Lower half of a small air-distributor case worn on the back of the wrist. Origin on the seam, x across the wrist, y to the fingers, z up; sizes in mm.

- Cover's rim: x = ±29, y = -12 to 11.5, corner radii 3 in front and 7 behind, wall 1.6.
- Cover's bosses: 4.4 across at (±15.4, 5), ending at z = -2.4, with pilot holes for 2.2 x 6.5 screws (head 4.2 x 1.8).
- Distributor pipe: 6.4 across, 53.4 long, along x at y = -5.1, z = 0. It must not sag.
- Four valves pass the front wall at x = ±7.7 and ±23.1. Their square necks, 5.6 across corners and 1.9 long between flanges, stand on a corner, turned so that the valve's top leans 13° to +x. They must keep that angle.
- Two hoses, 6.3 across on their barbs, leave the rear at x = ±16 and must not pull off.
- Nothing hard may stick out towards the wrist.
- 20,000 a year.

Closing the case should hold everything, so half of each opening lies in this tray. It is ABS, injection moulded and drawn downwards, with 1.6 mm walls, a 1.8 mm floor and 2° of draft.

The front wall has four V-shaped notches, turned by 13° and fitting the valves' square necks with 0.05 mm at the corners. Their sides run straight up to the seam, so they draw. The flanges on both sides of the wall keep the valves from sliding out.

The rear openings are halves of 5.8 mm holes: with the cover on, they squeeze the 6.3 mm hoses on their barbs.

Two cups take the ends of the cover's bosses with 0.1 mm of play and locate the halves. Below each, a 1.6 mm web carries the screw, whose head lies 0.7 mm inside the underside. The lower edge is rounded by 1.2 mm for the wrist. A rib 20 mm long and 1.5 mm high supports the distributor pipe.

The model, in CadQuery:

```python
"""Manifold base."""

import math
import cadquery as cq

SMALL_SCREW = (2.2, 6.5, 4.2, 1.8)
SMALL_BOSS = (4.4, 1.75)
SMALL_CLEAR = 2.7
MANIFOLD_W, MANIFOLD_FRONT, MANIFOLD_BACK, MANIFOLD_H, MANIFOLD_T = 58, 11.5, -12, 6.5, 1.6
MANIFOLD_RS = (3, 7)  # front and rear corners
VALVE_PITCH = 15.4
REAR_X = 16
OUTLETS = dict(zip(("little", "ring", "middle", "index"), [(k - 1.5) * VALVE_PITCH for k in range(4)]))
MANIFOLD_SCREWS = [(i * VALVE_PITCH, 5) for i in (-1, 1)]
TUBE_HOLE = 5.8  # the two halves squeeze each rear tube on its barb
VALVE_ROLL = 13  # the valves stand upright on the sloping manifold, in steps of 3.5, so that the wings of shut neighbours pass each other by 1 mm
KEY = 5.6
GALLERY_Y = -5.1
GALLERY_D = 6.4


def turned(*profile):
    """A solid of revolution about z from (radius, z) corners."""
    return cq.Workplane("XZ").polyline(profile).close().revolve(360, (0, 0, 0), (0, 1, 0))


def rib(length, height, thick):
    """A drafted rib along x that stands on z = 0; thick is measured half way up."""
    return cq.Workplane("XY").rect(length, thick + height * math.tan(math.radians(0.6))).extrude(height, taper=0.6)


def manifold_plan(inset):
    plan = (
        cq.Sketch()
        .rect(MANIFOLD_W - 2 * inset, MANIFOLD_FRONT - MANIFOLD_BACK - 2 * inset)
        .vertices(">Y")
        .fillet(MANIFOLD_RS[0] - min(inset, MANIFOLD_T))
        .reset()
        .vertices("<Y")
        .fillet(MANIFOLD_RS[1] - inset)
        .reset()
    )
    return cq.Workplane("XY", origin=(0, (MANIFOLD_FRONT + MANIFOLD_BACK) / 2, 0)).placeSketch(plan)


def manifold_holes(reach=1):
    """In front a V in each half for the valves' necks, squared off at the seam so that it draws; at the rear two round holes."""
    angles = [math.radians(90 * k - VALVE_ROLL) for k in range(4)]
    right, top, left, bottom = [((KEY / 2 + 0.05) * math.cos(a), (KEY / 2 + 0.05) * math.sin(a)) for a in angles]
    holes = (
        cq.Workplane("XZ", origin=(0, MANIFOLD_BACK + 3, 0))
        .pushPoints([(-REAR_X, 0), (REAR_X, 0)])
        .circle(TUBE_HOLE / 2)
        .extrude(3 + reach)
    )
    for x in OUTLETS.values():
        keyway = (
            cq.Workplane("XZ", origin=(x, MANIFOLD_FRONT + reach, 0))
            .polyline([right, (right[0], 0), top, left, (left[0], 0), bottom])
            .close()
            .extrude(reach + 4)
        )
        holes = holes.union(keyway)
    return holes


def manifold_half(side):
    """The cover (1) or the base (-1) before its bosses: a tray with half of each tube's hole."""
    return (
        manifold_plan(0)
        .extrude(side * MANIFOLD_H, taper=2)
        .edges(">Z" if side > 0 else "<Z")
        .fillet(1.2)
        .cut(manifold_plan(MANIFOLD_T).extrude(side * MANIFOLD_ROOM, taper=2))
        .cut(manifold_holes())
    )


MANIFOLD_ROOM = MANIFOLD_H - MANIFOLD_T - 0.2
MANIFOLD_SEAT = 2.4  # the bosses meet so far below the seam

base = manifold_half(-1).union(
    rib(20, MANIFOLD_ROOM - GALLERY_D / 2, 1.1).translate((0, GALLERY_Y, -MANIFOLD_ROOM))
)

# cups that locate the cover's bosses and sink the screw heads
r, head = SMALL_BOSS[0] / 2 + 0.1, SMALL_SCREW[2] / 2 + 0.25
cup = turned(
    (0, -MANIFOLD_ROOM),
    (r + 1.4, -MANIFOLD_ROOM),
    (r + 1.2, 1.2 - MANIFOLD_SEAT),
    (r + 0.2, 1.2 - MANIFOLD_SEAT),
    (r, -MANIFOLD_SEAT),
    (0, -MANIFOLD_SEAT),
)
screw_hole = turned(
    (0, -MANIFOLD_H),
    (head + 0.1, -MANIFOLD_H),
    (head, -MANIFOLD_SEAT - MANIFOLD_T),
    (SMALL_CLEAR / 2, -MANIFOLD_SEAT - MANIFOLD_T),
    (SMALL_CLEAR / 2, 0),
    (0, 0),
)
for x, y in MANIFOLD_SCREWS:
    base = base.union(cup.translate((x, y, 0))).cut(screw_hole.translate((x, y, 0)))

result = base
```
